We hold a 40 mm aluminium tube, which carries seed hoppers, on an upright support 12 mm thick along the tube. The support cradles the lower half of the tube and stops 0.5 mm below the tube's axis. It has an M4 thread on either side, 28.5 mm from that axis. What's missing is the upper half.

It must grip the tube so that it neither turns nor slides, and hold it down when the machine bounces after a hard landing; allow 640 N upward. The screws are M4 socket heads, 7 mm across, tightened from above. The tube's wall is only 1.2 mm, so spread the grip. Outdoor use, with mud and spray. Eighty are needed each year.

To grip, the cap must reach the tube before it reaches the support. Its ears therefore end 0.5 mm above the axis, which leaves a 1 mm gap that the screws can close on.

The bore is 40 mm, so the cap lies on the thin tube over nearly its whole upper half. Round it runs a band 4 mm thick, and the cap is 12 mm long like the support. The ears are 8.5 mm high. The weakest section is the band just above them: 320 N at each screw, 8.8 mm from the band's middle, bends it to about 88 MPa, which 6061 carries. But the gap stays open, so the band also bears the pull of tightening. At the usual 2 N m an M4 screw pulls with about 2500 N, which by the same sum makes 690 MPa, and 6061-T6 yields at about 240 MPa. So tighten these screws to 0.4 N m only, and set them with thread-locker. Each then pulls with about 500 N, which bends the band to 138 MPa, or 226 MPa with the whole bounce on top. Together they press the tube down with 1000 N, more than the 640 N that lifts it.

It is milled from flat bar. The corners between band and ears have a radius of 3.2 mm, which a 6 mm cutter can follow, and the ear's flat still begins 0.7 mm before the edge of the screw head. The holes are 4.5 mm, drilled in a jig.

The part in build123d (millimetres):

```python
"""Saddle cap."""

from build123d import *

ADD = Mode.ADD
CUT = Mode.SUBTRACT
X, Y, Z = Vector(1, 0, 0), Vector(0, 1, 0), Vector(0, 0, 1)
SIDES = (-1, 1)
CLEAR = {3: 3.4, 4: 4.5, 5: 5.5, 6: 6.6, 2.9: 3.3, 3.5: 4.0, 4.2: 4.7}  # clearance holes
BEAM_D = 40
SADDLE_T = 12
SADDLE_W = 67
SADDLE_SCREW = 28.5
SADDLE_EAR = 9
SADDLE_GAP = 1


def outline(corners):
    """A polygon; a corner is (u, v) or (u, v, radius)."""
    with BuildSketch() as sketch:
        Polygon(*[c[:2] for c in corners], align=None)
        for c in corners:
            if len(c) > 2 and c[2]:
                fillet(sketch.vertices().sort_by_distance((*c[:2], 0))[0], c[2])
    return sketch.sketch


def rectangle(u0, u1, v0, v1, radius=0):
    return outline([(u0, v0, radius), (u1, v0, radius), (u1, v1, radius), (u0, v1, radius)])


def section_plane(axis, at):
    return {"X": Plane.YZ.offset(at), "Y": Plane.XZ.offset(-at), "Z": Plane.XY.offset(at)}[axis]


def prism(sketch, axis, start, end, mode=ADD):
    """Extrudes a sketch along an axis: its (u, v) are (y, z) for X, (x, z) for Y and (x, y) for Z."""
    extrude(section_plane(axis, start) * sketch, end - start, dir={"X": X, "Y": Y, "Z": Z}[axis], mode=mode)


def rounds(d, points, axis, start, end, mode=ADD):
    """Cylinders along an axis."""
    with BuildSketch() as sketch:
        with Locations(*points):
            Circle(d / 2)
    prism(sketch.sketch, axis, start, end, mode)


def holes(d, points, axis, start, end):
    rounds(d, points, axis, start, end, CUT)


SADDLE_EARS = [(0, s * SADDLE_SCREW) for s in SIDES]


def saddle_cap_profile():
    with BuildSketch() as sketch:
        Circle(BEAM_D / 2 + 4)
        add(rectangle(-SADDLE_W / 2, SADDLE_W / 2, -BEAM_D, SADDLE_EAR))
        fillet(sketch.vertices().filter_by(lambda v: v.Y > 0 and abs(v.X) < SADDLE_SCREW), 3.2)
        add(rectangle(-SADDLE_W, SADDLE_W, -2 * BEAM_D, SADDLE_GAP / 2), mode=CUT)
        Circle(BEAM_D / 2, mode=CUT)
    return sketch.sketch


with BuildPart() as part:
    prism(saddle_cap_profile(), "X", -SADDLE_T / 2, SADDLE_T / 2)
    holes(CLEAR[4], SADDLE_EARS, "Z", 0, SADDLE_EAR)

result = part.part
```
